Each of a truck motor's four M8 terminal studs leaves the steel barrel radially through a 12 mm hole and must be insulated from it on the outside. The barrel is 122 mm in diameter, an inner insulating sleeve in the hole ends 1 mm below its surface, and a flat steel washer of 16 mm presses down from the nut's side; the nearest other stud is 28° away around the barrel. The stud carries 62 A at 24 V in a warm, dusty indoor motor, and stays clamped for years. 4,000 are needed a year.

Insulation that keeps its shape when warm and clamped points to a thermoset, so the washer is pressed from phenolic moulding powder.

- Phenolic is brittle, and a flat washer on a round barrel would bear along a line and crack. The underside is therefore curved to the 122 mm barrel, and the outer face is flat for the steel washer.
- The outside is 19 mm. It covers the 12 mm hole by 3.4 mm all round and fits easily in the 29 mm between neighbouring studs.
- At its thinnest it is 5 mm. Dust has to bridge 1.5 mm of face and 5 mm of edge, 6.5 mm in all, to reach the barrel from the steel washer.
- The 8.2 mm bore clears the stud. Bore and edge have 1° of draft from the flat face, where the mould parts.

The model, in build123d:

```python
"""Terminal washer. Insulates a stud from outside; its underside is curved to the barrel."""

from build123d import *

DRAFT = 1
BARREL_D = 122
STUD_BORE = 8.2
TERMINAL_WASHER_D, TERMINAL_WASHER_T = 19, 5


def level(z):
    return Plane.XY.offset(z)


def discs(points, d, z=0):
    with BuildSketch(level(z)) as sketch:
        with Locations(*points):
            Circle(d / 2)
    return sketch.sketch


def drafted(sketch, length, angle):
    """The sketch extruded along z; its sides lean in by the angle, or out if that is negative."""
    start = Plane((0, 0, sketch.vertices()[0].Z), z_dir=(0, 0, length))
    with BuildPart() as prism:
        extrude(sketch, amount=abs(length), dir=start.z_dir)
        draft([f for f in prism.faces() if abs(f.normal_at().Z) < 0.01], start, angle)
    return prism.part


def barrel_face(d, z):
    """The barrel's round face as seen by a terminal piece, whose z is radial: a disc to extrude along x."""
    with BuildSketch(Plane.YZ) as sketch:
        with Locations((0, z - d / 2)):
            Circle(d / 2)
    return sketch.sketch


with BuildPart() as washer:
    extrude(discs([(0, 0)], TERMINAL_WASHER_D), amount=-TERMINAL_WASHER_T - 1, taper=DRAFT)
    extrude(barrel_face(BARREL_D, -TERMINAL_WASHER_T), amount=TERMINAL_WASHER_D, both=True, mode=Mode.SUBTRACT)
    add(drafted(discs([(0, 0)], STUD_BORE), -TERMINAL_WASHER_T - 1, -DRAFT), mode=Mode.SUBTRACT)

result = washer.part
```
